Two rotors, one for each wafer size, spin at up to 3,200 rpm (335 rad/s). In each, a pair of rods ties the back plate to the front ring, one on either side of the cassette. I want one rod that serves both rotors: 600 a year.

Measure from the plate's front face. The plate is 6.35 mm thick and will be drilled to suit. The ring's rear face is at 165 mm. The rods stand 67 mm from the axis in the larger rotor and 57 mm in the smaller; the rings begin at 88 and 75 mm radius, and both end at 115 mm.

The cassette slides in from the front between the rods, and must not catch on their ends. The smaller one is up to 103 mm wide, the larger 127 mm over its flanges. Everything is wetted with deionised water and dried warm. The rod's main load is its own mass.

Since the rings begin 18 mm or more outside the rods' axes, the front end has to turn outward. One 90 degree bend of 22 mm radius does this, and its curve also leads the cassette in. A 17 mm straight leg follows, flat behind the ring, from 89 mm radius in the larger rotor and from 79 mm in the smaller.

The rod is bright 316L bar, cut and bent, then welded at both ends and electropolished. Its foot passes through the full 6.35 mm of the plate, so it can be welded from behind.

The diameter is 11 mm. At 57 mm radius that leaves 114 - 11 = 103 mm between the rods, the smaller cassette's width with no play. In the larger rotor 123 mm remain, so its cassette must be narrower there than over its flanges; both fits are to be tested. At 67 mm radius the rod pulls 5.7 N/mm; 5.7 x 159.5² / 12 = 12 N m, or 92 MPa. I allow 150 MPa for hot, welded 316L.

CAD program (CadQuery, mm):

```python
"""Support rod. Its front end turns outward to lie behind the ring, and so leads the cassette in."""

import cadquery as cq

PLATE6 = 6.35
ROTOR_SPAN = 165
ROD_D = 11
ROD_BEND = 22
ROD_LEG = 17
ROD_TOP = ROTOR_SPAN - ROD_D / 2

path = (
    cq.Workplane("XZ")
    .moveTo(0, -PLATE6)
    .lineTo(0, ROD_TOP - ROD_BEND)
    .tangentArcPoint((ROD_BEND, ROD_TOP), relative=False)
    .lineTo(ROD_BEND + ROD_LEG, ROD_TOP)
)

result = cq.Workplane("XY").workplane(offset=-PLATE6).circle(ROD_D / 2).sweep(path)
```
